Each time a robot vacuum's dust bin is put back, its inlet has to seal against the air passage below it. The passage ends in a flat, soft flange 75.2 by 18.4 mm; taking its middle as datum, the passage and the bin's inlet are both about 68 by 11.5 and centred within 0.4, and the bin's underside ends 8.6 ahead. The bin comes straight down and stops 2.1 above the flange, suction reaches 4,000 Pa, the air carries dust, and 100,000 seals are wanted a year.

Whatever holds the bin down has to work against this seal, so the seal should be soft: foam, 3 mm thick, squeezed to 2.1, which is 30%. That takes up small errors in height and still presses all round. Suction pulls on the opening with only 0.004 × 68 × 11.2 = 3 N, and pulls bin and flange together.

The frame is 74 by 17.2 mm outside with a web of 3. It stays on the flange and within the bin's front edge, and leaves 68 by 11.2 for the air. A web as wide as it is thick doesn't tip over when it is pressed. Square corners are enough, since both faces are flat.

Such a flat frame is cut from sheet with a steel-rule die, which costs little, and is bonded to the bin, where it can be wiped.

The part in build123d (millimetres):

```python
"""Inlet gasket."""

import math
from build123d import *

DRAFT = 1
SEAL = 3
INLET_GASKET = (74, 17.2)


def lean(height, draft=DRAFT):
    return abs(height) * math.tan(math.radians(draft))


def rect(x0, x1, y0, y1, r=0):
    return [(x0, y0, r), (x1, y0, r), (x1, y1, r), (x0, y1, r)]


def around(x, y, long, wide, r=0):
    return rect(x - long / 2, x + long / 2, y - wide / 2, y + wide / 2, r)


def outline(corners, inset=0, z=0):
    """A closed wire through corners (x, y) or (x, y, radius), moved inward by inset."""
    if sum(a[0] * b[1] - a[1] * b[0] for a, b in zip(corners, corners[1:] + corners[:1])) < 0:
        corners = corners[::-1]
    spots, ends = [Vector(c[0], c[1], z) for c in corners], []
    for k, spot in enumerate(spots):
        come, go = (spot - spots[k - 1]).normalized(), (spots[(k + 1) % len(spots)] - spot).normalized()
        turn = math.atan2(come.cross(go).Z, come.dot(go))
        inward = Vector(0, 0, 1).cross(come + go).normalized()
        tip, side = spot + inward * (inset / math.cos(turn / 2)), math.copysign(1, turn)
        r = max(corners[k][2] - side * inset, 0.1) if corners[k][2:] and corners[k][2] else 0
        back = r * math.tan(abs(turn) / 2)
        ends.append((tip - come * back, tip + inward * (side * r * (1 / math.cos(turn / 2) - 1)), tip + go * back))
    edges = []
    for (start, middle, end), following in zip(ends, ends[1:] + ends[:1]):
        if (end - start).length > 1e-6:
            edges.append(Edge.make_three_point_arc(start, middle, end))
        if (following[0] - end).length > 1e-6:
            edges.append(Edge.make_line(end, following[0]))
    return Wire(edges)


def block(corners, z0, z1, inset=0, draft=None):
    """The outline at z0, raised or sunk to z1, where its draft makes it smaller. Walls to 3 high have none."""
    draft = (DRAFT if abs(z1 - z0) > 3.01 else 0) if draft is None else draft
    if not draft:
        return Solid.extrude(Face(outline(corners, inset, z0)), (0, 0, z1 - z0))
    return Solid.make_loft([outline(corners, inset, z0), outline(corners, inset + lean(z1 - z0, draft), z1)], ruled=True)


def cut(*tools):
    add(list(tools), mode=Mode.SUBTRACT)


def frame_gasket(long, wide, web, thick, r=0):
    with BuildPart() as gasket:
        extrude(Face(outline(around(0, 0, long, wide, r))), thick)
        cut(block(around(0, 0, long, wide, r), 0, thick, inset=web, draft=0))
    return gasket.part


result = frame_gasket(*INLET_GASKET, SEAL, SEAL)
```
